Design the hatch through which an ROV's battery is changed on deck. It plugs the stern end of a tube and must come out by hand tools, many times.

Datum: the tube's end face, z aft, angles with 90° on top.

- Tube: 144 mm outside; mouth 140.6 mm for 7 mm, then a 139 mm seal bore from 10 to 25 mm deep.
- Seals: two O-rings 130 × 3.5.
- Lock screws: three M3 through the tube at z = -4.5, at 215°, 270° and 325°.
- The tube has a 3.2 mm notch on top, 6.4 mm deep, to set the angle.
- A fin and an anode sit on the rim: M3 at radius 64.5, at 70°, 110° and 300°.
- Inside, the battery's carrier reaches z = -12 within radius 63.6; its retainer reaches z = -10 within radius 59, and the retainer's screw heads z = -8.3 within radius 55.
- Aft: at most 70 mm.
- It is pulled with a 4 mm bar, but must not accept a tether shackle's 6 mm pin.
- 1.0 MPa outside, sea water; 150 a year.

Seal grooves, rim and closure are all round, so the cap is turned in one piece from 6061 and anodised. The anode's seat and thread and the lock threads are masked and stay bare, since anodising insulates and would cut the zinc off from the metal it protects.

The closure is a dome 2.5 mm thick with a radius of 63 mm. Its membrane stress is 1.0 × 63 / (2 × 2.5) = 13 MPa. A flat disc at 90 MPa would need 7 mm and twice the metal. The dome also displaces about 230 cm³, which helps to float the battery.

The plug is 25 mm long, with two grooves 4.8 mm wide for the O-rings. Its bore is 129 mm around the carrier, then narrows to 118 mm under the rim. That leaves solid metal behind the blind threads for lock screws, fin and anode, so no thread opens a leak.

A 16 mm post stands 12 mm above the dome, with a 4.2 mm cross hole: the bar fits, the shackle's pin doesn't. A 3 mm hole on top takes a pressed pin that runs into the tube's notch. In all the cap reaches 55 mm aft.

The model, in CadQuery:

```python
"""Stern cap. The battery hatch. Its dome buoys the pack; the hole in its post takes a bar to pull it by, and is too small for the tether's shackle."""

from math import cos, radians, sin, sqrt
import cadquery as cq

PITCH = {2: 0.4, 2.5: 0.45, 3: 0.5, 4: 0.7, 5: 0.8, 10: 1.5, 16: 1.5}


def polar(r, angle):
    return r * cos(radians(angle)), r * sin(radians(angle))


HULL_R = 72
RELIEF_L = 7
PLUG_R, STEP_R, PLUG_L, PLUG_BORE_R = 69.45, 70.2, 25, 64.5  # the step fills the mouth under the lock screws
CAP_LAND = 8.5
CAP_LAND_R = 59
GROOVE_W = 4.8
GROOVE_R = 66.65
GROOVES = (-10.5, -17)
LOCK_Z, LOCK_ANGLES = -4.5, (215, 270, 325)  # on the lower half, where a key reaches them
KEY_D = 3
KEY_L = 6
DOME_R, DOME_RISE, DOME_WALL, PULL_D, PULL_L, PULL_HOLE = 58, 38, 2.5, 16, 12, 4.2  # the stern cap, and the post by which a 4 mm bar pulls it
PLATE_T = 5


def bores(body, places, d, depth):
    """Holes that go into the part from each place, against its z."""
    for place in places:
        body = body.cut(cq.Workplane(place).circle(d / 2).extrude(-depth))
    return body


def tapped(body, places, d, depth):
    """Blind threads, with the tap drill two pitches deeper."""
    body = bores(body, places, d, depth)
    return bores(body, places, d - PITCH[d], depth + 2 * PITCH[d])


def facing(origin, way):
    return cq.Plane(origin=origin, normal=way)


def radial(r, angle, z):
    return facing((*polar(r, angle), z), (*polar(1, angle), 0))


PLUG = [(PLUG_R - 0.7, -PLUG_L), (PLUG_R, -PLUG_L + 2), (PLUG_R, -RELIEF_L - 2.4), (STEP_R, -RELIEF_L + 0.2), (STEP_R, 0), (HULL_R, 0)]
PLUG_BORE = [(PLUG_BORE_R + 0.5, -PLUG_L), (PLUG_BORE_R, -PLUG_L + 0.5)]
FLANGE_EDGE = [(HULL_R - 0.8, PLATE_T), (HULL_R, PLATE_T - 0.8)]
CAP_BORE = [*PLUG_BORE, (PLUG_BORE_R, -CAP_LAND), (CAP_LAND_R, -CAP_LAND)]
LOCK_THREADS = [radial(STEP_R, a, LOCK_Z) for a in LOCK_ANGLES]
LOCK_DEPTH = 7
KEY = radial(HULL_R, 90, LOCK_Z)


def plug_features(body):
    """Two O-ring grooves and three lock threads."""
    for z in GROOVES:
        body = body.cut(cq.Workplane("XY", origin=(0, 0, z)).circle(HULL_R).circle(GROOVE_R).extrude(-GROOVE_W))
    return tapped(body, LOCK_THREADS, 3, LOCK_DEPTH)


SPHERE_R = (DOME_R ** 2 + DOME_RISE ** 2) / (2 * DOME_RISE)
DOME_TOP = PLATE_T + DOME_RISE
PULL_TOP, DOME_FLOOR_R = DOME_TOP + PULL_L, 12.5
PULL_MOUTH = facing((PULL_D / 2, 0, PULL_TOP - PULL_L / 2), (1, 0, 0))
FIN_BOLTS, STERN_ANODE = [polar(64.5, a) for a in (70, 110)], polar(64.5, 300)
STERN_THREADS = [facing((x, y, PLATE_T), (0, 0, 1)) for x, y in [*FIN_BOLTS, STERN_ANODE]]


def on_dome(r, inset=0):
    return r, DOME_TOP - SPHERE_R + sqrt((SPHERE_R - inset) ** 2 - r ** 2)


PULL_POST = [(PULL_D / 2 - 2, PULL_TOP), (PULL_D / 2, PULL_TOP - 2), on_dome(PULL_D / 2)]
DOME_INSIDE = [on_dome(r, DOME_WALL) for r in (CAP_LAND_R, DOME_FLOOR_R)]

cap = (
    cq.Workplane("XZ")
    .polyline([DOME_INSIDE[0], *CAP_BORE[::-1], *PLUG, *FLANGE_EDGE[::-1], (DOME_R, PLATE_T)])
    .threePointArc(on_dome(DOME_R / 2), PULL_POST[-1])
    .polyline([*PULL_POST[-2::-1], (0, PULL_TOP), (0, DOME_INSIDE[1][1]), DOME_INSIDE[1]], includeCurrent=True)
    .threePointArc(on_dome(DOME_R / 2, DOME_WALL), DOME_INSIDE[0])
    .close()
    .revolve(360, (0, 0, 0), (0, 1, 0))
)
cap = plug_features(cap)
cap = tapped(cap, STERN_THREADS, 3, LOCK_DEPTH)
cap = bores(cap, [KEY], KEY_D, KEY_L)
cap = bores(cap, [PULL_MOUTH], PULL_HOLE, PULL_D)

result = cap
```
